In a digital dial indicator this part fixes the encoder's scale to the spindle. 50,000 a year.

Datum: spindle axis, x = 0 at a 90° dimple, 1 mm deep, in the rear of the 4.47 mm spindle; z toward the circuit board, spindle fully out. The board lies at z = 5. The scale, 21 × 13 × 0.8 mm, is centred at x = −3.5 and must run 0.15 mm from the board, set by a foil while its glue is wet. A 2 mm dowel, 14 mm long, at x = −3.5, z = 0 must reach y = −18 to stop rotation. A 2 mm spring pin at (3.5, 13) must stand free from z = −2.5 back to its head at −5.9, and pulls 1.25 N. Travel is 13 mm, ending on a bronze ring, 4.8 to 6.4 mm in diameter, at x = 20, with up to 150 N.

A table, a hub and two arms in one piece suit die-casting in A380 aluminium; only the holes are finished afterwards.

The table's face is at z = 3.85, which leaves 0.2 mm for glue under the scale. The foil sets the gap, so the face can stay as cast. Two rims 0.6 mm high, with 0.05 mm play each side, keep the scale square.

The hub surrounds the spindle over 14 mm with a 4.5 mm bore. A cone-point M2.5 set screw enters the dimple, and a boss behind the hub gives it about 3 mm of thread. At 150 N the cone, 2 mm across at the spindle's surface, shears at 48 MPa.

The table's end, at x = 7, is the stop. It meets the ring over about 2.5 mm², or 60 MPa.

One arm reaches y = −9 and holds the dowel over 5 mm, while its inner end stays clear of the spindle. The other carries the spring pin.

The model, in CadQuery:

```python
"""Carrier. Here the spindle's axis is at z = 10 and the dimple at x = -3, so the brief's x is 3 more than x here, and its z 10 less."""

import cadquery as cq

AXIS_Z = 10
CAST_DRAFT = 2
LUG_Z = 7.5
STROKE = 13  # 12.7 measured, with some overtravel
BORE_D = 4.5
PIN_PRESS = 0.02
BOARD_Z = 15
SCALE_L, SCALE_W, SCALE_T, AIR_GAP = 21, 13, 0.8, 0.15
BOND = 0.2  # the glue takes up all tolerances of the gap, and the board's bow
RIM_T, RIM_H, RIM_PLAY = 1.2, 0.6, 0.05  # two rims set the scale square
CARRIER_T, HUB_L, HUB_W, HUB_DEPTH, ARM_W = 1.5, 14, 8.6, 4.2, 4.8
SET_SCREW_D = 2.5
SET_SCREW_X = -3
SET_BOSS_D = 5.6
SET_BOSS_Z = 4.2
PIN_D = 2
PIN_ARM_Y = -9
HOOK = (0.5, 13)  # the spring's far end lies nearer the spindle's axis, so it pulls at a slant, and holds the guide pin against one side of the slot it runs in
SCALE_X = -STROKE / 2
SCALE_Z = BOARD_Z - AIR_GAP - SCALE_T
TABLE_Z = SCALE_Z - BOND
CARRIER_END = SCALE_X + SCALE_L / 2


def rounded_rect(length, width, radius):
    return cq.Sketch().rect(length, width).vertices().fillet(radius)


def carrier_casting():
    """A rimmed table for the scale on a hub, with arms for the guide pin and the spring"""
    seat = SCALE_W + 2 * RIM_PLAY
    table = (
        cq.Workplane("XY", origin=(SCALE_X, 0, TABLE_Z - CARRIER_T))
        .placeSketch(rounded_rect(SCALE_L, seat + 2 * RIM_T, 1))
        .extrude(CARRIER_T + RIM_H)
    )
    table = table.cut(
        cq.Workplane("XY", origin=(SCALE_X, 0, TABLE_Z))
        .rect(SCALE_L + 2, seat)
        .extrude(2 * RIM_H)
    )
    hub = (
        cq.Workplane("XY", origin=(CARRIER_END - HUB_L / 2, 0, TABLE_Z))
        .placeSketch(rounded_rect(HUB_L, HUB_W, 1))
        .extrude(AXIS_Z - HUB_DEPTH - TABLE_Z, taper=CAST_DRAFT)
    )
    set_boss = (
        cq.Workplane("XY", origin=(SET_SCREW_X, 0, TABLE_Z))
        .circle(SET_BOSS_D / 2)
        .extrude(SET_BOSS_Z - TABLE_Z, taper=CAST_DRAFT)
    )
    pin_arm = (
        cq.Workplane("XY", origin=(SCALE_X, PIN_ARM_Y / 2, TABLE_Z))
        .placeSketch(rounded_rect(ARM_W, -PIN_ARM_Y, 0.8))
        .extrude(LUG_Z - TABLE_Z, taper=CAST_DRAFT)
    )
    spring_arm = (
        cq.Workplane("XY", origin=(HOOK[0], (HOOK[1] + ARM_W) / 2, TABLE_Z))
        .slot2D(HOOK[1], ARM_W, 90)
        .extrude(LUG_Z - TABLE_Z, taper=CAST_DRAFT)
    )
    return table.union(hub).union(set_boss).union(pin_arm).union(spring_arm)


bore = (
    cq.Workplane("YZ", origin=(0, 0, AXIS_Z))
    .circle(BORE_D / 2)
    .extrude(SCALE_L, both=True)
)
set_screw_hole = (
    cq.Workplane("XY", origin=(SET_SCREW_X, 0, 0))
    .circle(SET_SCREW_D / 2)
    .extrude(AXIS_Z)
)
hook_hole = cq.Workplane("XY").moveTo(*HOOK).circle(PIN_D / 2).extrude(SCALE_Z)
guide_pin_hole = (
    cq.Workplane("XZ", origin=(SCALE_X, 0, AXIS_Z))
    .circle((PIN_D - PIN_PRESS) / 2)
    .extrude(-PIN_ARM_Y)
)

result = (
    carrier_casting()
    .cut(bore)
    .cut(set_screw_hole)
    .cut(hook_hole)
    .cut(guide_pin_hole)
)
```
